We need the ring that joins two crossed hinge axes, so that a linear actuator can swing both ways in a fixed seat. Datum: the point where the axes cross.

- Each axis has two opposed 17 mm journals, each with a taper roller bearing 30203 (17 × 40 × 13.25). The bearings' outer ends lie 101.25 mm from the datum. The actuator's two journals pass outward through the ring's wall.
- Inside, the actuator's collar sweeps a radius of 80 mm. Outside, the seat's bore has a radius of 110 mm, and the ring tilts in it by over 40°.
- The actuator also has a flange of 67 mm radius, whose near edge is 74 mm above the datum. It must swing at least 30° about the inner axis.

Peak thrust is 12 kN along the actuator. Chips and dust reach the ring. Twenty a year.

The ring has to fit between radii of 80 and 110 mm and still hold four 40 mm bearings. At twenty a year I turn it from 42CrMo4 tube and bore it crosswise on a mill.

The outside is a zone of a 105 mm radius ball, so the gap to the seat never falls below 5 mm at any tilt. The bore has a radius of 84 mm. Each bearing seat is 39.98 mm for a press fit and ends on a shoulder at 88 mm, with a 34 mm hole through it for the journal.

Width is a trade between swing and strength. At 50 mm the flange edge, 99.8 mm from the datum, meets the ring at about 33°. A 60 mm ring would stop it at 30°.

That leaves 5 mm of steel above and below each seat. The moment there is 12,000 × 0.095/4 = 285 N·m. Two strips of about 86 mm², 44 mm apart, carry it at 75 MPa before local bending, which this steel takes easily.

The part in FreeCAD (millimetres):

```python
"""Gimbal ring."""

import math
import FreeCAD as App
import Part
from FreeCAD import Vector

SEATED = 0.02

RING_R, RING_BORE_R, RING_W, RING_FLOOR, RING_CHAMFER = 105, 84, 50, 88, 6  # the ring's outside is a ball's zone
TAPER = (17, 40, 13.25)  # taper roller bearing 30203, drawn without its sealing discs

ORIGIN, X, Z = Vector(0, 0, 0), Vector(1, 0, 0), Vector(0, 0, 1)

# Half section of the ring in the XZ plane, with the bore's chamfers
h = RING_W / 2
rim_r = math.sqrt(RING_R**2 - h**2)
outside = Part.Arc(Vector(rim_r, 0, -h), Vector(RING_R, 0, 0), Vector(rim_r, 0, h)).toShape()
inside = Part.makePolygon([
    Vector(rim_r, 0, h),
    Vector(RING_BORE_R + RING_CHAMFER, 0, h),
    Vector(RING_BORE_R, 0, h - RING_CHAMFER),
    Vector(RING_BORE_R, 0, -h + RING_CHAMFER),
    Vector(RING_BORE_R + RING_CHAMFER, 0, -h),
    Vector(rim_r, 0, -h),
])
section = Part.Face(Part.Wire([outside] + inside.Edges))

# The seams lie at 45 degrees, clear of the holes
ring = section.revolve(ORIGIN, Z, 360).rotated(ORIGIN, Z, 45)

# Bearing seats from the outside, each with a smaller hole on through to the bore
top = RING_R + 1
seat = Part.makeCylinder((TAPER[1] - SEATED) / 2, top - RING_FLOOR, Vector(RING_FLOOR, 0, 0), X)
through = Part.makeCylinder(34 / 2, top - (RING_FLOOR - 7), Vector(RING_FLOOR - 7, 0, 0), X)
for angle in (0, 90, 180, 270):
    ring = ring.cut(seat.rotated(ORIGIN, Z, angle))
    ring = ring.cut(through.rotated(ORIGIN, Z, angle))

result = ring
Part.show(result)
```
